The twelve coils of a servomotor must be joined into three phases at the rear of the stator, by hand, without wires crossing. This piece keeps them in order, and then holds back the resin that is poured over them.

Heights are from the end cap it lies on, radii from the motor's axis.
- Cap: outer wall up to radius 41.5, its inside a twelve-sided flat-walled ring 38.5 from the axis, with corners at 15°, 45° and so on.
- Coil ends rise at every 30°, between radius 27 and 38.
- Three phase links and a star connection, all in 1.3 mm sleeved wire. The star splice is 2.6 × 7 × 2.4.
- Two headers at radius 32.5: feet 5 × 10.5 at 98° and 3.5 × 5 at 77°, 1 deep.
- Room: 83.8 across and 6 high. The 50.8 mm mandrel that the resin is cast round passes inside, and later the rear bearing's hub, 44 across.

About 131 °C; 3,000 a year.

One open-topped moulding in PPS-GF40 does both jobs: it stands the winding's heat, and resin pours freely into it.

The floor is 1 mm thick. Windows 18° wide let the coil ends up at eleven teeth; the twelfth place belongs to the large header. Round the ring run three channels, one for each phase's link: two 1.6 mm wide, at radii 32.2 and 34.8, and an outer one 2.7 wide. A wider space inside them takes the star wires and their splice. The 1 mm walls between them stand 2 mm above the floor, higher than the 1.3 mm wire, and leave an open arc near the headers so that the leads can reach their pins.

Both headers sit in keyed-to-size openings with 0.2 mm of play. The outer rim is 2 thick and 4.5 high, and is the resin's dam; the bore is 52. Three 1.8 mm pegs drop into corners of the cap's wall at 45, 165 and 285°, so the ring can't turn while it is wired.

The model, in build123d:

```python
"""Link ring. Lies on the rear end cap. The coils' ends come up through its windows into the channels; its rim is the resin's dam."""

from math import cos, radians, sin
from build123d import *

WINDOW_R = 32.5
SLOTS = 12
HALF_SLOT = 180 / SLOTS
PEG_H = 2.5
COIL_TO = 38.1
RING_BORE = 52
RING_D = 82.6
RING_RIM_W = 2
RING_H = 4.5
RING_WALL, RING_WALL_H, RING_WALL_ARC, RING_WINDOW = 1, 3, (130, 410), 18
LINK_RADII = (32.2, 34.8, 37.4)
LINK_CHANNEL = 1.6
RING_PEG_R, RING_PEG_D, RING_PEG_ANGLES = 38.9, 1.8, (45, 165, 285)
PHASE_PLUG = (5, 10.5, 14, 3, 2.2, 1)
SENSOR_PLUG = (3.5, 5, 10, 2, 1.6, 0.6)
PHASE_PLUG_ANGLE = 98
SENSOR_PLUG_ANGLE = 77


def polar(r, angle):
    return r * cos(radians(angle)), r * sin(radians(angle))


def section(points):
    """A half section to revolve about z, through (r, z), or (r, z, radius) at a rounded corner."""
    with BuildSketch(mode=Mode.PRIVATE) as sketch:
        Polygon(*[p[:2] for p in points], align=None)
        for r, z, radius in [p for p in points if len(p) == 3]:
            fillet(sketch.vertices().sort_by_distance((r, z, 0))[0], radius)
    return Plane.XZ * sketch.sketch


UNDER_TOP = (Align.CENTER, Align.CENTER, Align.MAX)
TEETH = [360 / SLOTS * k for k in range(SLOTS)]


def round_place(r, angle, z=0.0):
    """At a radius and an angle, with x pointing outward."""
    return Location((*polar(r, angle), z), angle)


STATOR_HEADERS = [(PHASE_PLUG, PHASE_PLUG_ANGLE), (SENSOR_PLUG, SENSOR_PLUG_ANGLE)]


def sector(inner, outer, start, end):
    middle = (start + end) / 2
    with BuildSketch(mode=Mode.PRIVATE) as face:
        with BuildLine():
            for r in (inner, outer):
                ThreePointArc(polar(r, start), polar(r, middle), polar(r, end))
            for angle in (start, end):
                Line(polar(inner, angle), polar(outer, angle))
        make_face()
    return face.sketch


bore, rim = RING_BORE / 2, RING_D / 2 - RING_RIM_W
with BuildPart() as ring:
    with BuildSketch():
        Circle(rim + RING_WALL)
        Circle(bore, mode=Mode.SUBTRACT)
        add([sector(bore + RING_WALL, COIL_TO, tooth - RING_WINDOW / 2, tooth + RING_WINDOW / 2)
             for tooth in TEETH if abs(tooth - PHASE_PLUG_ANGLE) > HALF_SLOT], mode=Mode.SUBTRACT)
        for plug, angle in STATOR_HEADERS:
            with Locations(round_place(WINDOW_R, angle)):
                Rectangle(plug[0] + 0.2, plug[1] + 0.2, mode=Mode.SUBTRACT)
    extrude(amount=RING_WALL)
    with BuildSketch():
        Circle(bore + RING_WALL)
        Circle(bore, mode=Mode.SUBTRACT)
        add([sector(r - LINK_CHANNEL / 2 - RING_WALL, r - LINK_CHANNEL / 2, *RING_WALL_ARC) for r in LINK_RADII])
    extrude(amount=RING_WALL_H)
    revolve(section([(rim, 0), (RING_D / 2, 0), (RING_D / 2 - 0.1, RING_H), (rim + 0.1, RING_H)]), Axis.Z)
    # pegs, in three corners of the end cap's wall
    with Locations([polar(RING_PEG_R, a) for a in RING_PEG_ANGLES]):
        Cone(RING_PEG_D / 2 - 0.15, RING_PEG_D / 2, PEG_H, align=UNDER_TOP)

result = ring.part
```
